A commutator's 24 copper bars are moulded into a brittle phenolic body. At 36,000 rpm each pulls outward with 120 N, too much to leave to the phenolic. We want one hoop near each end of the bars to share this pull equally.

Each bar has a groove in both end faces, 2 mm deep along the axis, from radius 9 to radius 10.05. The bar's foot lies inside that groove and bears outward on the hoop at radius 9. The hoops go in before moulding, and the phenolic must be able to close over them.

They touch all 24 bars, which have up to 27 V between neighbours, so they must not conduct. They see the moulding heat once and 120 °C or more in service. Quantity: 400,000 a year.

Two hoops share 24 x 120 N, so each has a tension of 1440 / 2π = 229 N. A section of 1 x 1.5 mm turns that into 153 MPa.

Metal would short the bars, so the ring is phenolic laminate. It has to be a tube wound with glass, whose fibres run round the hoop; paper-based grades have too little strength for this stress when hot. An overspeed test must confirm the chosen tube.

The bore is 18 mm, so the ring sits directly on the bars' feet and takes load before the phenolic stretches. The outside is 20 mm, which leaves 0.05 all round in the groove for assembly. At 1.5 wide in a groove 2 deep, it leaves 0.5 mm for the phenolic to close over it.

A plain rectangular section needs only a saw: the rings are sliced from the tube.

The model, in OpenSCAD:

```openscad
// Reinforcing ring.

$fn = 192;

horn_r = 9;  // a groove in each end of the bars takes a ring, which goes round the horns of their feet
ring_t = 1;
ring_w = 1.5;

eps = 0.01;

// Holds the bars inward at speed, by the horns of their feet.
module reinforcing_ring() {
    difference() {
        cylinder(r = horn_r + ring_t, h = ring_w);
        translate([0, 0, -eps])
            cylinder(r = horn_r, h = ring_w + 2 * eps);
    }
}

reinforcing_ring();
```
